A hand lever on a packer's front opens a pair of film wheels. Its cam presses on this arm, which tilts the block that carries one wheel.

Sizes are from the block's pivot axis, seen from the front:
- The block's underside is 16 mm below the axis and reaches 18 mm to each side. It has two M5 threads, 12 mm left and right.
- The cam's shaft is 223 mm to the left, at the axis's height. The cam is 39 mm across, 14 mm wide and 7 mm off centre, in line with the threads.
- The cam works downward on a face 16 mm below the axis. It clears that face by 3.5 mm at rest, and pushes it 10.5 mm down.
- The push reaches 44 N. Losing a tenth of the travel to bending is acceptable.
- 500 a year, indoors, touched by grease.

A straight bar does it, because block and cam share one plane 16 mm under the pivot. I saw it from bright mild steel flat, 15 × 10 mm, drill two holes of 5.5 mm in a jig and zinc plate it. The drawn surface is good enough for the cam.

Bending settles the thickness. Over the 205 mm from block to cam, 44 N bends a 10 mm bar by 0.5 mm, a twentieth of the travel. At 8 mm it would be 0.95 mm, close to the limit. Stress at the screw hole is about 44 × 211 / 158 = 59 N/mm².

The width of 15 mm covers the 14 mm cam. The bar is 256 mm long: it ends flush with the block on the right and runs 15 mm past the cam's shaft on the left, since the contact point wanders by 7 mm.

CAD program (CadQuery, mm):

```python
"""Swing tail. x = 0 is at the block's pivot axis; z = 0 is the bar's top face, 16 below that axis."""

import cadquery as cq

SIDES = (-1, 1)
CLEAR = {3: 3.4, 4: 4.5, 5: 5.5, 6: 6.6, 8: 9, 10: 10.2, 12: 12.5}
LINE = 62  # x of the plane midway between the film wheels, from the same zero as LEVER_X; the block's pivot is WHEEL_X to its left
WHEEL_X = 20
LEVER_X = -181
TAIL_SCREW_X = 12

x0 = LEVER_X - LINE + WHEEL_X - 15

result = (
    cq.Workplane("XY", origin=(x0, 0, -10))
    .box(18 - x0, 15, 10, centered=(False, True, False))
    .faces(">Z")
    .workplane(origin=(0, 0, 0))
    .pushPoints([(s * TAIL_SCREW_X, 0) for s in SIDES])
    .hole(CLEAR[5])
)
```
